Output shaft and last wheel of a 0.92 N·m servo, 100,000 a year. Datum: its axis, z = 0 at the underside.
- Horn: 25-tooth spline, 5.9 mm, ending at z 19.1, clear of the cover from z 14.8; M3 screw in the end. A 15 mm horn adds 61 N sideways.
- Driving pinion: 13 teeth, module 0.4, 25°, shift +0.3, 11 mm away, teeth z 1.8 to 7.4.
- A 14.8 mm wheel turns on that pinion's axis from z 7.4 to 10.4.
- Lower bearing 5 x 9 x 3, z 0 to 3, its inner ring on a fixed post.
- Upper bearing 6 x 10 x 3, z 10.8 to 13.8, its outer ring fixed.
- A plastic coupler, 3.1 x 5 x 2.2 mm, above the post turns a position sensor.
- A 2 mm grooved stop pin at 6 mm radius stands up to z 9.8, opposite the pinion at neutral.
- Side walls leave 17.9 mm.

Wheel, shaft and spline are one piece of 7075, so no joint lies between the teeth and the horn.

The wheel has 42 teeth, 17.36 mm over the tips, which leaves about 0.27 mm to each wall. Its face is 5.2 mm, because 110 N at the pitch circle gives about 720 MPa of contact stress and the alloy begins to yield near 840.

The lower bearing fits in a 9.01 mm pocket under the wheel, which saves height. Above it a 3.2 x 6 mm slot keys the coupler. The upper journal is 5.99 mm. Both rings slide on the gear, so it drops in without force.

Between wheel and journal the shaft is 6.6 mm, 0.29 mm clear of the neighbouring wheel. At the spline's root, 5.28 mm around the M3 thread, peak torque gives 36 MPa in shear. The grooves are 90° vees.

The stop pin's hole is 3.2 mm deep and ends 0.8 mm above the bearing pocket. Teeth are hard anodised; seats, spline and thread are masked.

The model, in CadQuery:

```python
"""Output gear."""

import math
import cadquery as cq


class Gear:
    def __init__(self, module, teeth, shift, backlash, pressure_angle=20):
        self.module = module
        self.teeth = teeth
        self.shift = shift
        self.backlash = backlash
        self.pressure_angle = pressure_angle


class Bearing:
    def __init__(self, bore, outside, width):
        self.bore = bore
        self.outside = outside
        self.width = width


SPLINE_TOP = 45.3
LEAD_IN = 0.3
SHIFT = 0.3
WHEEL_LASH = 0.05
OUTPUT_PRESSURE_ANGLE = 25  # stouter teeth where a knock on the horn arrives
OUTPUT_WHEEL = Gear(0.4, 42, -SHIFT, WHEEL_LASH, OUTPUT_PRESSURE_ANGLE)


def tip_d(gear):
    return gear.module * (gear.teeth + 2 + 2 * gear.shift)


FACE_OUT = 5.2
UPPER = Bearing(6, 10, 3)
LOWER = Bearing(5, 9, 3)
OUTPUT_Z, HUB_D, HUB_H, SHAFT_D, SHAFT_TOP = 26.2, 11.4, 1.8, 6.6, 10.6
RELIEF_D, RELIEF_H = 7, 0.2  # clears the lower inner ring
SPLINE_TEETH, SPLINE_D, SPLINE_L, SPLINE_CHAMFER = 25, 5.9, 5, 0.55  # 25T servo spline
SPLINE_PITCH_D = 5.65  # tooth and gap are equal here; the grooves are 90 degree vees
OUTPUT_H = SPLINE_TOP - OUTPUT_Z
THREAD_D, THREAD_L, TAP_DRILL, TAP_DRILL_L, THREAD_MOUTH = 3, 5.5, 2.5, 7, 3.7  # M3 horn screw
STOP_R = 6
STOP_PIN_D = 2
STOP_DEEP = 3.2
BEARING_SLIP = 0.01
BEARING_PLAY = 0.2
KEY_L = 6
KEY_W = 3.2
KEY_R = 1.1
KEY_H = 2.3
KEY_Z, JOURNAL_TOP = LOWER.width + RELIEF_H, SHAFT_TOP + BEARING_PLAY + UPPER.width
JOURNAL_D, POCKET_D = UPPER.bore - BEARING_SLIP, LOWER.outside + BEARING_SLIP


def polar(radius, angle):
    return radius * math.cos(math.radians(angle)), radius * math.sin(math.radians(angle))


def level(z):
    return cq.Workplane("XY", origin=(0, 0, z))


def turned(*points):
    """A turned piece, from the radius and height round its half section."""
    return cq.Workplane("XZ").polyline(points).close().revolve(360, (0, 0), (0, 1))


def ring(cutter, count, z):
    """Cutters spaced evenly round the axis, the first half a pitch from +x."""
    return level(z).polarArray(0, 180 / count, 360, count).eachpoint(lambda loc: cutter.val().moved(loc), True)


def root_d(gear):
    return tip_d(gear) - 4.5 * gear.module


def half_tooth_angle(gear, r):
    """Degrees from a tooth's middle to its involute flank, at radius r."""
    pressure, pitch_r = math.radians(gear.pressure_angle), gear.module * gear.teeth / 2
    tooth = gear.module * (math.pi / 2 + 2 * gear.shift * math.tan(pressure)) - gear.backlash
    roll = math.acos(min(pitch_r * math.cos(pressure) / r, 1))
    return math.degrees(tooth / (2 * pitch_r) + math.tan(pressure) - pressure - math.tan(roll) + roll)


def tooth_gaps(gear, width, z=0):
    """The involute gaps that the hob cuts; one tooth points along +x."""
    root_r, out_r = root_d(gear) / 2, tip_d(gear) / 2 + 0.02
    mid_r = 0.6 * root_r + 0.4 * out_r

    def flank(r, side):
        return polar(r, side * (180 / gear.teeth - half_tooth_angle(gear, r)))

    gap = (
        cq.Workplane("XY")
        .moveTo(*flank(root_r, -1))
        .threePointArc(flank(mid_r, -1), flank(out_r, -1))
        .lineTo(out_r + gear.module / 2, 0)
        .lineTo(*flank(out_r, 1))
        .threePointArc(flank(mid_r, 1), flank(root_r, 1))
        .close()
        .extrude(width)
    )
    return ring(gap, gear.teeth, z)


wheel_top = HUB_H + FACE_OUT
spline_r, seat_r, tip = SPLINE_D / 2, JOURNAL_D / 2, tip_d(OUTPUT_WHEEL) / 2
gear = turned((0, 0), (HUB_D / 2, 0), (HUB_D / 2, HUB_H), (tip, HUB_H), (tip, wheel_top), (SHAFT_D / 2, wheel_top), (SHAFT_D / 2, SHAFT_TOP),
              (seat_r, SHAFT_TOP), (seat_r, JOURNAL_TOP), (spline_r, JOURNAL_TOP + LEAD_IN), (spline_r, OUTPUT_H - SPLINE_CHAMFER),
              (spline_r - SPLINE_CHAMFER, OUTPUT_H), (0, OUTPUT_H))
gear = gear.cut(tooth_gaps(OUTPUT_WHEEL, FACE_OUT, HUB_H))

out, side = polar(SPLINE_PITCH_D / 2, 90 / SPLINE_TEETH)
groove = (
    cq.Workplane("XY")
    .polyline([(out - side, 0), (out + side, -2 * side), (out + side, 2 * side)])
    .close()
    .extrude(SPLINE_L)
)
gear = gear.cut(ring(groove, SPLINE_TEETH, OUTPUT_H - SPLINE_L))  # the cutters' run-out is left out

bearing_pocket = turned((0, 0), (POCKET_D / 2 + LEAD_IN, 0), (POCKET_D / 2, LEAD_IN), (POCKET_D / 2, LOWER.width),
                        (RELIEF_D / 2, LOWER.width), (RELIEF_D / 2, KEY_Z), (0, KEY_Z))
key = level(KEY_Z).rect(KEY_W, KEY_L).extrude(KEY_H).edges("|Z").fillet(KEY_R)
stop_pin = level(wheel_top).center(-STOP_R, 0).circle(STOP_PIN_D / 2).extrude(-STOP_DEEP)
gear = gear.cut(bearing_pocket).cut(key).cut(stop_pin)

gear = (
    gear.faces(">Z").workplane(origin=(0, 0, 0))
    .cskHole(THREAD_D, THREAD_MOUTH, 90, THREAD_L)
    .faces(">Z").workplane(origin=(0, 0, 0))
    .hole(TAP_DRILL, TAP_DRILL_L)
)

result = gear
```
